The front shell of a trainer's column is 3 mm formed ABS and needs holding and stiffening low down. Behind it, a flat steel bar is fixed across the spine, 3 mm thick, with slots for 3.5 × 16 mm tapping screws 80 mm left and right of the middle; the screws are driven from the rear. Measured forward from the bar's front face, the shell's inside lies at 103.5 mm in the middle, and at 101.3, 94.5 and 81.5 mm when 32, 63 and 94.5 mm to either side. It leans, and lies 0.2 to 0.3 mm further forward for each 10 mm of height. People lean on the shell with some 200 N. The shell is painted outside and may show no screws there. 150 a year.

No screws may show, so the rib is bonded inside the shell and the screws enter it from behind. ABS bonds well to ABS and expands with it.

It is milled from 10 mm sheet on a router; a laser would melt and char ABS of this thickness, and drive poisonous hydrogen cyanide out of it. The front edge follows the shell's inside over a width of about 189 mm. It is cut square while the shell leans, so the room for glue is 0.1 mm at the lower side and 0.3 to 0.4 mm at the upper, and the glue must be one that fills such a gap. The rear edge is straight and lies against the steel bar, which sets the shell's distance from the spine. Two 2.8 mm pilot holes, 16 mm deep, are drilled into that edge at 80 mm each side; 10 mm of thickness leaves 3.6 mm of plastic beside each.

The middle is open over 130 mm, which leaves two legs about 29 mm wide round the screws and a band 33 mm deep behind the shell. 200 N on the middle of that band, over a span of 160 mm, bend it with about 4 MPa.

The part in CadQuery (millimetres):

```python
"""Low shell rib."""

import math
import cadquery as cq


def tan(angle):
    return math.tan(math.radians(angle))


WALL = 3  # all formed covers
COLUMN = [(330, 135, 801, 870, 1012), (700, 137, 790, 869, 1012), (1100, 143, 775, 869, 1012),
          (1300, 152, 763, 870, 1012), (1560, 168, 754, 875, 1012), (1800, 186, 754, 885, 1012),
          (1950, 184, 768, 912, 1014), (2040, 178, 803, 945, 1020), (2150, 169, 920, 1000, 1032)]
COLUMN_BOW = 0.55  # share of a plain arch in the section; the rest turns in at the edges
SHEET_T = 3
SPINE_W = 120
SPINE_D = 80
SPINE_Y = 945
SPINE_FRONT = SPINE_Y - SPINE_D / 2
RIB_ZS, RIB_W, RIB_T, RIB_SCREW_X = (520, 1680), 192, 10, 80
GLUE = 0.1
SIDES = (-1, 1)


def drill(x, d, depth):
    """A drilled hole into the rib's back edge, with the drill's point."""
    r = d / 2
    return (
        cq.Workplane("XY", origin=(x, 0, RIB_T / 2))
        .polyline([(0, 0), (r, 0), (r, -depth), (0, -depth - r / tan(59))])
        .close()
        .revolve(360, (0, 0), (0, 1))
    )


def column_row(z):
    """Half width, face, seam and back at height z, on a smooth curve through the rows."""
    k = max(i for i in range(len(COLUMN) - 1) if i == 0 or COLUMN[i][0] <= z)
    before, a, b, after = (COLUMN[min(max(i, 0), len(COLUMN) - 1)] for i in range(k - 1, k + 3))
    step = b[0] - a[0]
    t = (z - a[0]) / step
    return [(1 + 2 * t) * (1 - t) ** 2 * a[i] + t * t * (3 - 2 * t) * b[i]
            + step * t * (1 - t) * ((1 - t) * (b[i] - before[i]) / (b[0] - before[0]) - t * (after[i] - a[i]) / (after[0] - a[0])) for i in range(1, 5)]


def column_y(way, x, z):
    """The outside of the front (-1) or rear (1) shell."""
    half, face, seam, back = column_row(z)
    crown, s = face if way < 0 else back, x / half
    return crown + (seam - crown) * (COLUMN_BOW * s ** 2 + (1 - COLUMN_BOW) * s ** 8)


def column_point(way, x, z, wall=0):
    """The x and y of a point of the section at z, wall under the outside."""
    y = column_y(way, x, z)
    across, up = (column_y(way, x + 0.01, z) - y) * 100, (column_y(way, x, z + 0.01) - y) * 100
    step = way * wall * math.hypot(1, across, up) / (1 + across ** 2)
    return x + step * across, y - step


z = RIB_ZS[0]

points = [max((column_point(-1, RIB_W * k / 12, z + side * RIB_T / 2, WALL + GLUE) for side in SIDES), key=lambda p: p[1]) for k in range(-6, 7)]
points = [(x, y - SPINE_FRONT + SHEET_T) for x, y in points]

outline = cq.Workplane("XY").moveTo(*points[0])
for k in range(0, 12, 2):
    outline = outline.threePointArc(points[k + 1], points[k + 2])
rib = outline.lineTo(points[-1][0], 0).lineTo(points[0][0], 0).close().extrude(RIB_T)

notch = (
    cq.Workplane("XY")
    .box(SPINE_W + 10, 140, RIB_T, centered=(True, True, False))
    .edges("|Z")
    .fillet(30)
)
rib = rib.cut(notch)

for side in SIDES:
    rib = rib.cut(drill(side * RIB_SCREW_X, 2.8, 16))

result = rib
```
